This is the visible top layer of a hand-opening glove's back panel, 400 a year. Measure on the cloth laid flat, from the point of its rear edge on the cone's top line, 23 mm from the little finger's side: x forward and y to the thumb. It lies on a cone of 20 degrees half angle whose apex is 132 mm behind that edge, over a forearm 68 mm wide at the rear and a hand 95 mm wide at x = 165. A winding dial comes up through it at x = 67: a 27 mm round base with two 4.8 mm ears, 7.8 mm further forward and 10.4 mm to each side. The dial has a 37 mm flange under this layer, is sewn down on a 32 mm circle and pulls forward with up to 200 N, shared with a stiff sheet below. Two 4 mm rivets pass at (119, 41.5) and (122, -29). A 10 mm tape is sewn across it near x = 190, from (185.5, -42.3) to (193.7, 46.3). At the sides and front the layer's edge is turned in as far as the stiff sheet: 2 to 5 mm at the sides and up to 24 mm at the front. It meets sweat, rubbing and hand washing.

The layer has to take stitches and rubbing, and the sheet below gives the stiffness, so I use 1 mm woven nylon. It is cut flat with its holes and laid to the cone. It is cut hot, by laser or knife, so that the woven edges fuse and don't fray in the wash. The model's outline is the finished edge; the cloth is cut wider by what is turned in. The outline follows the arm: 47.5 mm wide at the rear and about 95 mm over the hand, running on past x = 200 so that the cross tape has cloth under it. The two front corners have a radius of 10 mm, which keeps the tape's corners 1.3 and 1.4 mm inside the edge; radii of 20 and 16 mm would leave them 1.4 and 1 mm over it. I ask the designers of the layers below that share the outline for the same 10 mm.

The dial's opening follows base and ears with 0.4 mm of play all round, and the rivet holes are 4.4 mm. At the two ears the opening reaches 15.8 mm from the dial's centre, so a 32 mm sewing circle would leave 0.2 mm of cloth inside it, too little to sew. I ask the designer of the dial's seam for a 34 mm circle. It leaves 3.1 mm of cloth round most of the base, 1.2 mm at the ears and 1.5 mm of flange outside the stitches. The ears are still the weakest place, and there the sheet below must carry the pull.

The model, in FreeCAD, doesn't show the sewing circle:

```python
"""Outer panel."""

import math
import FreeCAD as App
import Part
from FreeCAD import Vector

CONE, APEX = 20, 132  # half angle; how far the apex lies behind the rear edge
PLY = 1
PANEL = [(0, -23, 8), (44, -25.5, 200), (84, -26.5, 60), (129, -44, 50), (191, -48, 10), (202, -8, 120), (205.5, 48, 10),  # 10 keeps cloth under the tape's corners
         (165, 48.5, 120), (121, 55.5, 22), (106, 41.5, 20), (44, 24.5, 110), (0, 24.5, 8)]  # flat pattern: x, across, corner radius
CUT_PLAY = 0.4  # round the dial; half as much round a rivet
RIVETS = [(119, 41.5), (122, -29)]
RIVET_D = 4
DIAL_X = 67
BASE_D = 27
EAR_X = 7.8
EAR_D = 4.8  # with the play, the ears' opening ends 1.2 mm inside a 34 mm sewing circle
LACE_Y = 10.4
SIN, COS, TAN = (f(math.radians(CONE)) for f in (math.sin, math.cos, math.tan))
AXIS = Vector(COS, 0, -SIN)


def on_panel(x, across, lift=0):
    """The place of a point of the panel's flat pattern, lifted off the outer face."""
    reach, turn = math.hypot(x + APEX, across), math.atan2(across, x + APEX) / SIN
    radial = Vector(SIN, 0, COS) * math.cos(turn) + Vector(0, math.sin(turn), 0)
    ruling, normal = AXIS * COS + radial * SIN, radial * COS - AXIS * SIN
    return Vector(-APEX, 0, 0) + ruling * reach + normal * lift


def pattern(corners):
    """The edges of a flat outline from corners (x, y, radius)."""
    arcs = []
    for i, (x, y, r) in enumerate(corners):
        corner = Vector(x, y, 0)
        back = (Vector(*corners[i - 1][:2], 0) - corner).normalize()
        ahead = (Vector(*corners[(i + 1) % len(corners)][:2], 0) - corner).normalize()
        half = back.getAngle(ahead) / 2
        inward = (back + ahead).normalize()
        setback = r / math.tan(half)
        arcs.append((corner + back * setback,
                     corner + inward * (r / math.sin(half) - r),
                     corner + ahead * setback))
    edges = []
    for i, arc in enumerate(arcs):
        edges.append(Part.Arc(*arc).toShape())
        edges.append(Part.LineSegment(arc[2], arcs[(i + 1) % len(arcs)][0]).toShape())
    return edges


def laid_on_cone(flat, low, thickness):
    """A flat pattern laid on the panel's cone, from low to low + thickness over the outer face."""
    tip = Vector(-APEX - low / TAN, 0, low)  # apex of the cone through the low face
    steps = 30

    def plan(edge):
        first, last = edge.FirstParameter, edge.LastParameter
        row = [edge.valueAt(first + (last - first) * k / 6) for k in range(7)]
        row = [on_panel(p.x, p.y, low) for p in row]
        curve = Part.BSplineCurve()
        curve.interpolate([Vector(p.x, p.y, 0) for p in row])
        return curve

    def square_to_cone(p):
        """The point of the low face at p in plan, and the normal there."""
        x, y = p.x - tip.x, p.y
        z = (-x * TAN + math.sqrt((x * TAN) ** 2 - (1 - TAN ** 2) * y ** 2)) / (1 - TAN ** 2)
        ray = Vector(x, y, z)
        normal = ray * (COS / ray.Length) - AXIS
        return tip + ray, normal

    def plug(outline):
        """A solid whose walls stand square to the cone along the outline."""
        rows = []
        for edge in outline:
            curve = plan(edge)
            first, last = curve.FirstParameter, curve.LastParameter
            rows.append([square_to_cone(curve.value(first + (last - first) * k / steps))
                         for k in range(steps + 1)])
        wires = []
        for level in (-20, 5):  # below and above the whole panel
            edges = []
            for row in rows:
                points = []
                for p, n in row:
                    q = p + n * ((level - p.z) / n.z)
                    points.append(Vector(q.x, q.y, level))
                curve = Part.BSplineCurve()
                curve.interpolate(Points=points, Parameters=[k / steps for k in range(steps + 1)])
                edges.append(curve.toShape())
            wires.append(Part.Wire(edges))
        return Part.makeLoft(wires, True, True)

    high = low + thickness
    section = Part.Face(Part.makePolygon([Vector(-20, 0, low), Vector(220, 0, low), Vector(220, 0, high),
                                          Vector(-20, 0, high), Vector(-20, 0, low)]))
    section.rotate(Vector(-APEX, 0, 0), AXIS, -60)
    cone = section.revolve(Vector(-APEX, 0, 0), AXIS, 120)
    body = cone.common(plug(flat[0]))
    for hole in flat[1:]:
        body = body.cut(plug(hole))
    return body


def dial_outline(play):
    base, ear = BASE_D / 2 + play, EAR_D / 2 + play
    reach, turn = math.hypot(EAR_X, LACE_Y), math.atan2(LACE_Y, EAR_X)
    half = math.acos((base ** 2 + reach ** 2 - ear ** 2) / (2 * base * reach))
    a, b = turn - half, turn + half  # where an ear meets the base

    def at(angle, radius=base):
        return Vector(radius * math.cos(angle), radius * math.sin(angle), 0)

    return [Part.Arc(at(-a), at(0), at(a)).toShape(),
            Part.Arc(at(a), at(turn, reach + ear), at(b)).toShape(),
            Part.Arc(at(b), at(math.pi), at(-b)).toShape(),
            Part.Arc(at(-b), at(-turn, reach + ear), at(-a)).toShape()]


def pierced(corners, dial=False):
    """A ply's pattern with the holes for the rivets, and for the dial."""
    flat = [pattern(corners)]
    for x, y in RIVETS:
        flat.append([Part.makeCircle(RIVET_D / 2 + CUT_PLAY / 2, Vector(x, y, 0))])
    if dial:
        flat.append([e.translated(Vector(DIAL_X, 0, 0)) for e in dial_outline(CUT_PLAY)])
    return flat


ply = laid_on_cone(pierced(PANEL, dial=True), -PLY, PLY)

result = ply
Part.show(result)
```
